- Carries the control boxes inside a cart, about 11 kg in all, fitted and changed from one side.
- Upright, lengthwise. x is from the cart's middle toward the door side, y from the cart's front, z from the ground. The boxes sit on the face at x = -60, which looks toward the door side.
- Stands on steel floor plates, top z = 119.5, which are 6 mm thick only at y = 48–192 and 780–924. Cross rails above: underside z = 630.5, at y = 255 and 909.
- Must clear two batteries (y = 285–743, up to z = 288, leads to 306) and outrigger gear (y = 768–885, up to z = 213; at the front, sleeves that end at y = 142).
- M4 fixing points (y, z): computer 200, 453 and 416, 503; switch 200, 354.5 and 324, 389.5; feed drive 462, 337 and 462, 523; screwdriver controller 343, 352 and 425, 392; arm controller 543, 512.5 and 709, 577.5; converter 552, 375 and 768, 425; chopper 788, 375 and 864, 425; rail 726, 560 and 884, 560.
- The computer and converter are 200 x 100, the arm controller 150 x 130.
- 60 a year.

One flat sheet can hold every box, and laser cutting places all sixteen fixing holes in the same pass. I choose 3 mm mild steel: it welds to the floor and the cross rails and takes pressed-in M4 nuts, so boxes are changed from one side with a single key.

The plate is 759 mm long and 511 high, the full height from floor to rails. Its lower part is an arch from y = 188 to 888, up to z = 316. That clears the outrigger gear by 3 mm at its rear end, and leaves 10 mm over the battery leads.

What remains below are two legs, 23 and 36 mm wide, and both land on the 6 mm floor plates rather than on the thin sheet between them.

Behind the three largest boxes I open windows that leave a 15 mm seat all round. They save weight where the box itself covers the hole.

CAD program (OpenSCAD, mm):

```openscad
// Backplate.

$fn = 96;

CLINCH_HOLE = 5.4;
SKIRT_Z = 112;
DECK_Z = 662;
SHEET = 1.5;
PLATE = 3;
FLOOR_T = 6;
FLOOR_Z = SKIRT_Z + SHEET + FLOOR_T;
TUBE = 30;
RAIL_Z = DECK_Z - SHEET - TUBE;
BACKPLATE_X = -60;
BACKPLATE_Y = [165, 924];
BACKPLATE_ARCH = [188, 888, 316];
BOX_SEAT = 15;
DIN_Z = 560;
DIN_Y = [720, 890];
BOXES = [  // y, z, width, height
    [308, 478, 200, 100],  // Vision computer
    [262, 372, 108, 70],   // Network switch
    [462, 430, 36, 170],   // Feed drive
    [384, 372, 66, 80],    // Screwdriver controller
    [626, 545, 150, 130],  // Arm controller
    [660, 400, 200, 100],  // Converter
    [826, 400, 60, 100],   // Brake chopper
];
BOX_EAR = 8;

// The face at x that looks along +x, with y and z as its coordinates.
module right(x) {
    translate([x, 0, 0]) rotate([90, 0, 90]) children();
}

module window(u0, u1, v0, v1, r = 0) {
    offset(r = r) offset(delta = -r)
        translate([u0, v0]) square([u1 - u0, v1 - v0]);
}

function box_screws(box) =
    let (y = box[0], z = box[1], width = box[2], height = box[3])
    [for (k = [-1, 1])
        width < 50 ? [y, z + k * (height / 2 + BOX_EAR)]
                   : [y + k * (width / 2 + BOX_EAR), z + k * height / 4]];

DIN_SCREWS = [for (y = [DIN_Y[0] + 6, DIN_Y[1] - 6]) [y, DIN_Z]];
BACKPLATE_SCREWS = concat([for (box = BOXES) each box_screws(box)], DIN_SCREWS);

module lights() {
    for (box = BOXES)
        if (min(box[2], box[3]) > 6 * BOX_SEAT) {
            w = box[2] / 2 - BOX_SEAT;
            h = box[3] / 2 - BOX_SEAT;
            window(box[0] - w, box[0] + w, box[1] - h, box[1] + h, 10);
        }
}

// It stands astride the batteries, and is open behind the large boxes.
module backplate() {
    right(BACKPLATE_X - PLATE) linear_extrude(PLATE) difference() {
        window(BACKPLATE_Y[0], BACKPLATE_Y[1], FLOOR_Z, RAIL_Z);
        window(BACKPLATE_ARCH[0], BACKPLATE_ARCH[1], FLOOR_Z - 20, BACKPLATE_ARCH[2], 10);
        lights();
        for (p = BACKPLATE_SCREWS)
            translate(p) circle(d = CLINCH_HOLE);
    }
}

backplate();
```
